This part takes the drive from a robot's gearbox and carries the wheel. Levels run along its axis from the wheel-side face of the inner bearing, positive into the gearbox, in mm.

- Wheel: a socket from 0 to -4.5, 6.5 round with two flats 5.06 apart. A 2.6 x 8 thread-forming screw enters through its 1.8 floor.
- Ball bearings: 7 x 14 x 5 from 0 to 5, and 8 x 16 x 5 from 6.5 to 11.5.
- Driving pinion: 12 teeth, module 0.6, 20 degrees, shift +0.3, 16.2 away, level 15.3 to 19.8. Ratio 3.5:1.
- The gear that carries this pinion leaves a radius of 5.0 free from 12.1 to 15.3.
- The gearbox lid is at 20.
- Torque up to 0.53 N m at 84 rpm or less. One wheel may carry the whole robot, 43 N, at level 0.
- Greased, indoors. 120,000 a year.

Gear and shaft as one moulding leave no joint between them to work loose. The ratio asks for 42 teeth. At 0.53 N m they carry some 42 N, so I use glass-filled PA6 and a 3.9 mm face, close to all that the pinion offers.

The shaft steps down from the gear: 9.6 mm past the neighbouring gear, 8 mm and 7 mm in the bearings, then 6.4 mm with two flats 5 mm apart. Each bearing slides on from the wheel's end. The journals have a lead-in and are 0.08 mm oversize at the shoulder, so the bearings end up tight in spite of the draft.

The wheel's load acts 2.5 mm from the first bearing's middle, and bends the shaft there with 43 × 2.5 = 108 N mm. The teeth bend it more: their 42 N, or 45 N along the line of pressure, act 8.75 mm from the second bearing's middle, which makes 45 × 8.75 = 394 N mm. In the 8 mm journal with its 4 mm bore that is some 8 MPa, which glass-filled PA6 bears easily. A 4.2 mm core from the gear's side and the screw's pilot hole from the other keep the walls even. A ring-shaped recess 1.6 mm deep does the same for the gear's web.

CAD program (build123d, mm):

```python
"""Output gear. Gear and wheel shaft in one. The brief's level 0 lies at z = 122, and z grows into the gearbox."""

import math
from build123d import *

SIDES = (1, -1)
LEAN = math.tan(math.radians(0.6))  # draft of moulded walls
STEEP = 2 * LEAN  # draft of slim bosses and of shut-offs
PILOT = 0.8  # pilot hole of a thread-forming screw, as a share of its diameter
PLATE = 2
WHEEL_X = 122
WHEEL_MODULE, WHEEL_TEETH = 0.6, [(11, 26), (12, 31), (12, 36), (12, 42)]  # pinion and wheel of each stage
ARM_X = 131.5
ARM_ROOM = 8.5
ARM_LID_X = ARM_X + PLATE + ARM_ROOM
OUTPUT_TOP, OUTPUT_FACE = ARM_LID_X - 0.3, 3.9
SHIFT = 0.3
BACKLASH = 0.05
BEARING_688 = (8, 10.6, 16, 5)
BEARING_687 = (7, 9.3, 14, 5)


def polar(radius, angle, centre=(0, 0)):
    return centre[0] + radius * math.cos(math.radians(angle)), centre[1] + radius * math.sin(math.radians(angle))


def box(x0, x1, y0, y1, radius=0):
    return [(x0, y0, radius), (x1, y0, radius), (x1, y1, radius), (x0, y1, radius)]


def centred(x, y, length, width, radius=0):
    return box(x - length / 2, x + length / 2, y - width / 2, y + width / 2, radius)


def contour(corners, z=0, grow=0):
    """The closed wire through the corners at height z, moved outward by grow."""
    points = [Vector(c[0], c[1], z) for c in corners]
    hand = math.copysign(1, sum(a.cross(b).Z for a, b in zip(points, points[1:] + points[:1])))
    bends = []
    for k, (point, corner) in enumerate(zip(points, corners)):
        into, out = (point - points[k - 1]).normalized(), (points[(k + 1) % len(points)] - point).normalized()
        turn = math.atan2(into.cross(out).Z, into.dot(out))
        point += (into + out).normalized().cross(Vector(0, 0, hand)) * (grow / math.cos(turn / 2))
        radius = max(corner[2] + grow * hand * math.copysign(1, turn), 0.2) if len(corner) > 2 and corner[2] else 0
        reach = radius * math.tan(abs(turn) / 2)
        bends.append((point - into * reach, point + (out - into).normalized() * radius * (1 / math.cos(turn / 2) - 1), point + out * reach))
    edges = []
    for (start, middle, end), following in zip(bends, bends[1:] + bends[:1]):
        if (end - start).length > 1e-6:
            edges.append(Edge.make_three_point_arc(start, middle, end))
        if (following[0] - end).length > 1e-6:
            edges.append(Edge.make_line(end, following[0]))
    return Wire(edges)


def prism(corners, z0, z1, grow=0, lean=LEAN):
    drafted = Solid.make_loft([contour(corners, z0, grow), contour(corners, z1, grow - lean * abs(z1 - z0))], ruled=True)
    flat = lambda face: Face(Wire.make_polygon([edge.position_at(0) for edge in face.outer_wire().order_edges()]))
    return Solid(Shell([flat(face) if face.geom_type == GeomType.BSPLINE and face.is_planar else face for face in drafted.faces()]))


def rod(x, y, d, z0, z1):
    return Solid.make_cylinder(d / 2, abs(z1 - z0), Plane((x, y, min(z0, z1))))


def post(x, y, d, z0, z1, lean=LEAN):
    return Solid.make_cone(d / 2, d / 2 - lean * abs(z1 - z0), abs(z1 - z0), Plane((x, y, z0), x_dir=(1, 0, 0), z_dir=(0, 0, z1 - z0)))


def pilot(x, y, screw, z0, z1):
    """The hole for a thread-forming screw, with a lead-in at z0; it has its size at the middle of the thread."""
    r, depth = round(PILOT * screw, 1) / 2 + 4 * LEAN, abs(z1 - z0)
    return turned_about(x, y, z0, math.copysign(1, z1 - z0), [(r + 0.3, 0), (r, 0.3), (r - LEAN * (depth - 0.3), depth)])


def journal(d, tip, shoulder):
    """A moulded shaft for a bearing: it has a lead-in, and is 0.08 tight at the shoulder."""
    r, length = d / 2 + 0.04, shoulder - tip
    return turned_about(0, 0, tip, 1, [(r - 0.3, 0), (r - LEAN * (length - 0.3), 0.3), (r, length)])


def turned_about(x, y, z, way, profile):
    """A round feature from its (radius, depth) corners; it starts at z and runs up or down."""
    return Solid.revolve(section([(0, z), *[(r, z + way * depth) for r, depth in profile], (0, z + way * profile[-1][1])]), 360, Axis.Z).moved(Location((x, y, 0)))


def cut(*solids):
    add(list(solids), mode=Mode.SUBTRACT)


def section(corners):
    """The half section (radius, z) of a round piece, to revolve."""
    return Face(contour(corners)).moved(Location(Plane.XZ))


def toothed(teeth, module, shift):
    pitch, angle = module * teeth / 2, math.radians(20)
    base, tip, root = pitch * math.cos(angle), pitch + module * (0.9 + shift), pitch - module * (1.2 - shift)
    involute = lambda a: math.tan(a) - a
    thick = module * (math.pi / 2 + 2 * shift * math.tan(angle)) - BACKLASH
    half = lambda r: math.degrees(thick / 2 / pitch + involute(angle) - involute(math.acos(min(base / r, 1))))
    foot, edges = max(base, root), []
    for k in range(teeth):
        at = lambda r, way, k=k: Vector(polar(r, 360 * k / teeth + way * half(r)))
        for way in SIDES:
            edges.append(Edge.make_three_point_arc(at(foot, way), at((foot + tip) / 2, way), at(tip, way)))
            if foot > root:
                edges.append(Edge.make_line(at(root, way), at(foot, way)))
        edges += [Edge.make_line(at(tip, -1), at(tip, 1)), Edge.make_line(at(root, 1), at(root, -1, k + 1))]
    face = Face(Wire(edges))
    return face if face.normal_at().Z > 0 else -face


def teeth_between(teeth, module, shift, z0, z1):
    extrude(toothed(teeth, module, shift).moved(Location((0, 0, z0))), z1 - z0, dir=(0, 0, 1))


WHEEL_BEARINGS_X = (WHEEL_X, ARM_X + PLATE - BEARING_688[3])
SOCKET_X, SOCKET_D, SOCKET_FLATS = WHEEL_X - 4.5, 6.4, 5


def two_flats(d, across, z0, z1):
    return post(0, 0, d, z0, z1, STEEP) & prism(centred(0, 0, across, 2 * d), z0, z1)


top, (near, far) = OUTPUT_TOP, WHEEL_BEARINGS_X
with BuildPart() as gear:
    teeth_between(WHEEL_TEETH[3][1], WHEEL_MODULE, -SHIFT, top - OUTPUT_FACE, top)
    add([post(0, 0, 9.6, top - OUTPUT_FACE, ARM_X + PLATE, STEEP), journal(BEARING_688[0], near + BEARING_687[3], far + BEARING_688[3]),
         journal(BEARING_687[0], near, near + BEARING_687[3]), two_flats(SOCKET_D, SOCKET_FLATS, WHEEL_X, SOCKET_X)])
    cut(rod(0, 0, 20, top - 1.6, top) - rod(0, 0, 9, top - 1.6, top), post(0, 0, 4.2, top, SOCKET_X + 11), pilot(0, 0, 2.6, SOCKET_X, SOCKET_X + 8))

result = gear.part
```
